To couple a servo to the toothed shaft of an AGV's hub gear, 400 times a year, this part passes 12 N·m at 2,500 rpm and lets the two axes lie slightly out of line. Distances run from the motor's mounting face towards the wheel: the motor shaft is Ø19, ends at 25 mm, has a 6 × 6 × 18 key and a shoulder just inside 1 mm, and the motor leaves a Ø37 opening round it for the first 3 mm; the gear's shaft has 18 teeth of module 1.5, Ø28 over the tips, from 33 to 41.5 mm. A 35 × 47 × 7 lip seal, already in place from 19.5 to 26.5 mm, keeps the gear's grease in, and the part is pushed through it together with the motor.

One piece does three jobs: hub for the motor's key, toothed coupling, and running surface for the seal. The last two need a hard skin, so it is turned from 16MnCr5 and case-hardened, with bore and seal track ground.

The outside is Ø35 to suit the seal and passes the motor's Ø37 opening. Its leading end narrows to Ø32.5 in a 15° cone, which spreads the lip as the motor goes in.

The 18 internal teeth are 8 mm long and overlap the shaft's by 7.5 mm. Tooth spaces cut 0.24 mm wider than standard and a Ø28.6 root let the axes differ a little. At the pitch radius the torque makes 12/0.0135 = 0.89 kN, shared among the teeth.

The Ø19 bore blocks the way behind the teeth, so a Ø29.5 groove, 3 mm wide, gives the rotary broach's chips room. Behind it run the bore and a 6 mm keyway. The keyway opens into the groove, so a dry fit would let grease round the seal to the motor, and nothing would hold the sleeve on the motor's shaft. It is therefore bonded to the degreased shaft and key, before the motor goes in, with a gap-filling retaining compound. This is spread over the key's top as well, to fill the 3.5 + 2.8 - 6 = 0.3 mm left there. In return, the sleeve comes off the motor only with heat and a puller.

The part in build123d (millimetres):

```python
"""Coupling sleeve. z runs along the axle from the wheel's middle towards the motor, whose mounting face is at z = 60: the brief's distances are 60 - z."""

import math
from build123d import *

LEAD = 0.5  # chamfer of the outer edge at the motor's end
HUB_M = 1.5
SUN_TEETH = 18
SLEEVE_SEAL = (35, 47, 7)
SLEEVE_LOW = 19.5
SLEEVE_END = 59
SEAL_LEAD = 15
SLEEVE_LEAD_D = 32.5
COUPLING_BORE, COUPLING_ROOT, COUPLING_PLAY, COUPLING_END, CHIP_ROOM = 25.5, 28.6, 0.24, 27.5, (29.5, 3)  # the sleeve's teeth
SLEEVE_KEY = (6, 18, 3.5, 2.8)
DRIVE_SHAFT = 19


def polar(r, angle):
    return r * math.cos(math.radians(angle)), r * math.sin(math.radians(angle))


def corners(section):
    """A half section (diameter, z, chamfer) as points (radius, z)."""
    points, out = [Vector(p[0] / 2, p[1]) for p in section], []
    for k, (p, given) in enumerate(zip(points, section)):
        ends = [p + (points[j % len(points)] - p).normalized() * given[2] for j in (k - 1, k + 1)] if len(given) > 2 else [p]
        out += [(e.X, e.Y) for e in ends]
    return out


def half_section(section):
    return Face(Wire.make_polygon([(r, 0, z) for r, z in corners(section)]))


def tube(bore, outer, low, high, mode=Mode.ADD):
    revolve(half_section([(bore, low), (outer, low), (outer, high), (bore, high)]), Axis.Z, mode=mode)


def flank(module, teeth, shift, backlash, root, tip, steps=2, angle=20):
    """Radius and half angle of an involute tooth, from its root to its tip."""
    pressure, r = math.radians(angle), module * teeth / 2
    base = r * math.cos(pressure)
    half = (module * (math.pi / 2 + 2 * shift * math.tan(pressure)) - backlash) / (2 * r) + math.tan(pressure) - pressure
    first, last = (math.sqrt(max(v / base, 1) ** 2 - 1) for v in (root, tip))
    rolls = [first + (last - first) * math.sqrt(k / steps) * (0.5 + 0.5 * math.sqrt(k / steps)) for k in range(steps + 1)]
    points = [(base * math.hypot(1, t), math.degrees(half - t + math.atan(t))) for t in rolls]
    return [(root, points[0][1])] * (root < base) + points


def gear_face(module, teeth, shift=0, backlash=0, addendum=1.1, dedendum=1.25, angle=20):
    """Involute teeth, one of them on +x; here they are cut out of the sleeve, and their tips make its root."""
    r = module * (teeth / 2 + shift)
    side, edges = flank(module, teeth, shift, backlash, r - dedendum * module, r + addendum * module, angle=angle), []
    for k in range(teeth):
        mid = 360 * k / teeth
        rise, fall = ([polar(v, mid + way * a) for v, a in side] for way in (-1, 1))
        for points in (rise, fall):
            edges += [Edge.make_three_point_arc(*points[-3:])] + ([Edge.make_line(*points[:2])] if len(side) > 3 else [])
        edges.append(Edge.make_three_point_arc(rise[-1], polar(side[-1][0], mid), fall[-1]))
        edges.append(Edge.make_three_point_arc(fall[0], polar(side[0][0], mid + 180 / teeth), polar(side[0][0], mid + 360 / teeth - side[0][1])))
    return Face(Wire(edges))


def prism(face, low, high, mode=Mode.ADD):
    extrude(Pos(0, 0, low) * face, high - low, dir=(0, 0, 1), mode=mode)


def keyway(key, bore, low, high):
    with Locations((0, 0, low)):
        Box(bore / 2 + key[3], key[0], high - low, align=(Align.MIN, Align.CENTER, Align.MIN), mode=Mode.SUBTRACT)


def seal_lead(small, large):
    return (large - small) / 2 / math.tan(math.radians(SEAL_LEAD))


SLEEVE_TRACK_AT = SLEEVE_LOW + seal_lead(SLEEVE_LEAD_D, SLEEVE_SEAL[0])
CHIP_ROOM_END = COUPLING_END + CHIP_ROOM[1]
SLEEVE_SECTION = [(COUPLING_BORE, SLEEVE_LOW, 1), (SLEEVE_LEAD_D, SLEEVE_LOW), (SLEEVE_SEAL[0], SLEEVE_TRACK_AT), (SLEEVE_SEAL[0], SLEEVE_END, LEAD), (DRIVE_SHAFT, SLEEVE_END, 0.3),
                  (DRIVE_SHAFT, CHIP_ROOM_END), (COUPLING_BORE, CHIP_ROOM_END)]

with BuildPart() as sleeve:
    revolve(half_section(SLEEVE_SECTION), Axis.Z)
    tube(0, CHIP_ROOM[0], COUPLING_END, CHIP_ROOM_END, Mode.SUBTRACT)
    prism(gear_face(HUB_M, SUN_TEETH, 0, -COUPLING_PLAY, (COUPLING_ROOT / HUB_M - SUN_TEETH) / 2), SLEEVE_LOW, COUPLING_END, Mode.SUBTRACT)
    keyway(SLEEVE_KEY, DRIVE_SHAFT, CHIP_ROOM_END, SLEEVE_END)  # retaining compound round the key closes it to grease

result = sleeve.part
```
